When the vehicle is towed with its brakes shut, the rope pulls on an upright hoop at its end. This part ties one leg of the hoop to the side rail, so that the leg does not bend over.

Take the leg's axis as datum. The leg is a 38.1 mm vertical tube. The rail is a 44.45 mm horizontal tube that runs fore and aft, 250 mm outboard of the leg. The two are joined at one height, and the joint on the rail lies 205 mm further in from the vehicle's end than the leg.

The load along the part is 4.1 kN, mostly in tension. Both ends are welded, and neither neighbour has a hole that opens into it. It works in salt spray and is often under water. Make 400 a year.

The line from axis to axis is √(205² + 250²) = 323 mm long and meets the rail at 50.6°. A straight tube on that line carries the load without bending, so I use sawn 6061-T6, which welds to an aluminium frame.

The size is 31.75 x 3 mm. Its 271 mm² see 4,100 / 271 = 15 MPa, far below the 110 MPa or so that metal beside a weld bears. The tube is narrower than both neighbours, so a fillet weld has room all round.

One end is notched square to the 38.1 mm leg, the other at 50.6° to the 44.45 mm rail. As drawn, the tips still run out to thin edges that would burn away: 0.3 mm thick at the leg, and sharp at the rail. File 1 mm off each tip before welding, which leaves an edge about 1 mm thick.

A 4 mm hole through both walls at mid-length vents the tube during welding and drains it afterwards.

The part in CadQuery (millimetres):

```python
"""Hoop brace. Along X, from the axis of a hoop's leg to that of the seat rail."""

import math
import cadquery as cq

RAIL_D = 44.45
RAIL_Y = 550
TUBE_D = 38.1
COPE_TIP = 13
BRACE_WALL = 3
WELD_VENT = 4
END_X = 1790
HOOP_Y = 300
HOOP_TIP = 11
BRACE_D, BRACE_X = 31.75, 1585  # a brace leads the tow from each leg of a hoop into the seat rail
BRACE_L, BRACE_ANGLE = math.hypot(END_X - BRACE_X, RAIL_Y - HOOP_Y), math.atan2(RAIL_Y - HOOP_Y, END_X - BRACE_X)


def tube(d, wall, length):
    return cq.Workplane("YZ").circle(d / 2).circle(d / 2 - wall).extrude(length)


BRACE_TIPS = (HOOP_TIP, BRACE_L - COPE_TIP - 2)
BRACE_NOTCHES = [
    (cq.Plane.XY(), TUBE_D),
    (cq.Plane((BRACE_L, 0, 0), (0, 0, 1), (math.cos(BRACE_ANGLE), math.sin(BRACE_ANGLE), 0)), RAIL_D),
]

brace = tube(BRACE_D, BRACE_WALL, BRACE_TIPS[1] - BRACE_TIPS[0]).translate((BRACE_TIPS[0], 0, 0))
for place, d in BRACE_NOTCHES:
    brace = brace.cut(cq.Workplane(place).circle(d / 2).extrude(2 * RAIL_D, both=True))

vent = cq.Workplane("XY", origin=(BRACE_L / 2, 0, 0)).circle(WELD_VENT / 2).extrude(BRACE_D, both=True)

result = brace.cut(vent)
```
